Four of these coils in series make one phase of a three-phase motor with five pole pairs. Each turn links an effective 0.39 mWb. The three phases together must give 1.75 N m at no more than 5 A in each, with at most 150 V between phases at 5,000 rpm. The coil sits on an insulated tooth 5.3 mm wide and 65.8 mm long, between radii 17.9 and 26.45, with rounded insulating saddles 2.8 mm high at both ends. The neighbouring coil's space begins at a plane 15 degrees from the tooth's centreline. At the rear a circuit board lies 6.8 mm off the steel, and both wire ends must pass through it near the yoke; at the front 11 mm is free, but only 6.5 mm inside radius 21. A year's output takes 120,000 coils.

Torque sets the turns: 2.12 × 5 × (4 × 25 × 0.39 mWb) × 4.3 A = 1.78 N m, so 25 turns a coil stay well inside 5 A. The back voltage is then about 125 V.

The wire is enamelled copper, 0.75 mm, laid at a pitch of 0.85 mm. Ten rows fill the height from yoke to shoe. The slot narrows toward the shoe, so only the first two layers run along the tooth, and two short layers fill the wide end by the yoke. About 0.5 mm stays between neighbouring coils, measured over the enamel.

The wire steps to its next place only at the front, where there is room. At the rear it crosses straight and stays 6.1 mm high, under the board. With four layers, start and finish both come out beside the yoke and run straight down through the board.

The part in build123d (millimetres):

```python
"""Coil. Enamelled wire on a tooth that stands from z = 0 to STACK; both ends run down through the link board."""

from build123d import *

SHEET = 0.35
SHEETS = 188
STACK = SHEET * SHEETS
TOOTH_W = 4.8
LINER_T = 0.25
LINER_LAP = 2
SADDLE_R = 0.8
CAP_OUTER = (13, 6.8)
WIRE_D, WIRE_PITCH, FIRST_ROW = 0.75, 0.85, 26  # grade 2 enamel fills the pitch
FIRST_LAYER = TOOTH_W / 2 + LINER_T + WIRE_D / 2
LAYERS = [range(0, 10), range(9, 0, -1), range(1, 4), range(3, -1, -1)]  # rows, counted from the yoke
CROSS_RISE = 0.45  # each layer stands off where it crosses the one below
CROSS_HALF = TOOTH_W / 2 + LINER_T - SADDLE_R  # half of an end turn's straight part
COIL_ENDS = [(FIRST_ROW, -FIRST_LAYER), (FIRST_ROW, FIRST_LAYER + (len(LAYERS) - 1) * WIRE_PITCH)]
BOARD_T = 1.6
LEAD_OUT = 0.6
COIL_TIP = -CAP_OUTER[1] - BOARD_T - LEAD_OUT


def coil_straights():
    """The wire's straight runs in turn. A turn runs forward, steps to its next place as it rounds the front cap, runs back and crosses the rear cap."""
    places = [(layer, FIRST_ROW - row * WIRE_PITCH, FIRST_LAYER + layer * WIRE_PITCH) for layer, rows in enumerate(LAYERS) for row in rows]
    ends = []
    for (a, x0, y0), (b, x1, y1) in zip(places, places[1:]):
        over, under, between = (y0 + y1) / 2 - CROSS_HALF, y1 - CROSS_HALF, (x0 + x1) / 2
        front, rear = STACK + LINER_LAP + (a + b) * CROSS_RISE, -LINER_LAP
        ends += [(x0, -y0, rear), (x0, -y0, front), (between, over - y0, front + over), (between, y1 - over, front + over),
                 (x1, y1, front), (x1, y1, rear), (x1, CROSS_HALF, rear - under), (x1, -CROSS_HALF, rear - under)]
    ends = [(*COIL_ENDS[0], COIL_TIP), *ends[1:-3], (*COIL_ENDS[1], COIL_TIP)]
    return [Edge.make_line(start, end) for start, end in zip(ends[::2], ends[1::2])]


straights = coil_straights()
with BuildPart() as part:
    path = straights[:1]
    for before, after in zip(straights, straights[1:]):
        start, end = before @ 1, after @ 0
        pull = 0.55 * abs(end.Z - start.Z)
        stepping = abs(end.X - start.X) > 0.01
        path += [Edge.make_bezier(start, start + before % 1 * pull, end - after % 0 * pull, end) if stepping else Edge.make_tangent_arc(start, before % 1, end), after]
    with BuildSketch(Plane.XY.offset(COIL_TIP)):
        with Locations(COIL_ENDS[0]):
            RegularPolygon(WIRE_D / 2, 10, major_radius=False)  # round wire
    sweep(path=Wire(path), clean=False)

result = part.part
```
